- Sense overload in one pole of a circuit breaker: carry 35 A continuously in 40 °C air, and release the latch within an hour at 47 A.
- Datum: the front edge and top face of the load strap, on the pole's middle. The strap is 6.3 mm wide, flat for 5.9 mm, and supports this part.
- The latch plate's tip is 3.6 mm wide, ends 48.7 mm back and has its top face 6 mm up. It must be drawn down 1.2 mm with 0.7 N to trip, but stay well short of that at 35 A.
- A magnet yoke rides on this part and uses its current as a single turn. It is a channel 7 mm wide inside, from 20.4 to 44 mm back, touching from below at 32.2 mm.
- A flexible lead, 3.8 mm thick, arrives on the right, about 47 mm back.
- Case walls lie 9.4 mm to the right and 51.7 mm back.
- Yearly need: 450,000.

Letting the strip carry the current itself saves a separate heater and its joints. It is stamped from roll-bonded bimetal, 6 × 1 mm, which runs at 35 / 6 = 5.8 A/mm², and is nickel plated. I estimate the trip at 85 K above room temperature, to be tested.

The side that grows more faces up, so the free end curls down. That end is bent back over the latch plate's tip as a hook, because a straight strip below the plate could not pull it down.

The hook starts 0.6 mm above the plate, so it travels 1.8 mm to trip. Heat goes with current squared, so at 35 A it moves about 1.8 × (35 / 47)² = 1.0 mm. Air at 40 °C instead of 25 °C adds 1.8 × 15 / 85 = 0.3 mm. The gap takes up 0.6 mm of these 1.3 mm, so the plate is drawn down 0.7 mm and stays 0.5 mm short of tripping.

The 6 mm width leaves 0.5 mm on each side inside the yoke. A side tab for the lead begins 0.4 mm behind the yoke and ends 0.8 mm from the wall. At 3.8 mm wide it runs at 9.2 A/mm² over a short length, which needs testing.

CAD program (FreeCAD, mm):

```python
"""Bimetal. X runs back, Y up and Z to the right; the brief's datum lies at X = -0.4, Y = 28.6, Z = 0."""

import math

import FreeCAD as App
import Part
from FreeCAD import Vector

FRONT_WALL = -1  # its inner face
ARMATURE_AT, ARMATURE_T = (8, 34), 1.2
ARMATURE_FACE = ARMATURE_AT[1] + ARMATURE_T / 2
BIMETAL_Y, BIMETAL_T, BIMETAL_R, BIMETAL_W, BIMETAL_FROM, BIMETAL_TO = 28.6, 1, 1, 6, FRONT_WALL + 0.6, 50
HOOK_FROM, HOOK_GAP = 46, 0.6
HOOK_Y = ARMATURE_FACE + HOOK_GAP + BIMETAL_T / 2
BIMETAL_PATH = [(BIMETAL_FROM, BIMETAL_Y + BIMETAL_T / 2), (BIMETAL_TO, BIMETAL_Y + BIMETAL_T / 2), (BIMETAL_TO, HOOK_Y), (HOOK_FROM, HOOK_Y)]
PADDLE_FROM, PADDLE_TO, PADDLE_END = 44, 47.8, 8.6  # takes the braid


def outline(points, r=0.6):
    """A polygon with round corners; a third number is that corner's own radius."""
    corners = [Vector(p[0], p[1], 0) for p in points]
    radii = [p[2] if len(p) > 2 else r for p in points]
    arcs = []
    for i, (p, radius) in enumerate(zip(corners, radii)):
        u = (corners[i - 1] - p).normalize()
        v = (corners[(i + 1) % len(corners)] - p).normalize()
        half = u.getAngle(v) / 2
        setback = radius / math.tan(half)
        middle = p + (u + v).normalize() * (radius / math.sin(half) - radius)
        arcs.append((p + u * setback, middle, p + v * setback))
    edges = []
    for i, (start, middle, end) in enumerate(arcs):
        if radii[i] > 0:
            edges.append(Part.Arc(start, middle, end).toShape())
        edges.append(Part.makeLine(end, arcs[(i + 1) % len(arcs)][0]))
    return Part.Face(Part.Wire(edges))


def band(path, t, r):
    """The edge of a strip of thickness t that is bent along path, always to the left, with inner radius r."""
    normals = [Vector(a[1] - b[1], b[0] - a[0], 0).normalize() for a, b in zip(path, path[1:])]
    normals = [normals[0]] + normals + [normals[-1]]
    radii = [0] + [r] * (len(path) - 2) + [0]
    inner, outer = [], []
    for (x, y), radius, m, n in zip(path, radii, normals, normals[1:]):
        step = (m + n) * (t / 2 / (1 + m.dot(n)))
        inner.append((x + step.x, y + step.y, radius))
        outer.append((x - step.x, y - step.y, radius + t if radius else 0))
    return outline(outer + inner[::-1])


def paddle_outline():
    return outline([(PADDLE_FROM, 0, 0), (PADDLE_TO, 0, 0), (PADDLE_TO, PADDLE_END), (PADDLE_FROM, PADDLE_END)], 0.5)


strip = band(BIMETAL_PATH, BIMETAL_T, BIMETAL_R).translated(Vector(0, 0, -BIMETAL_W / 2)).extrude(Vector(0, 0, BIMETAL_W))
paddle = paddle_outline().rotated(Vector(0, 0, 0), Vector(1, 0, 0), 90).translated(Vector(0, BIMETAL_Y + BIMETAL_T, 0))
paddle = paddle.extrude(Vector(0, -BIMETAL_T, 0))

result = strip.fuse(paddle).removeSplitter()
Part.show(result)
```
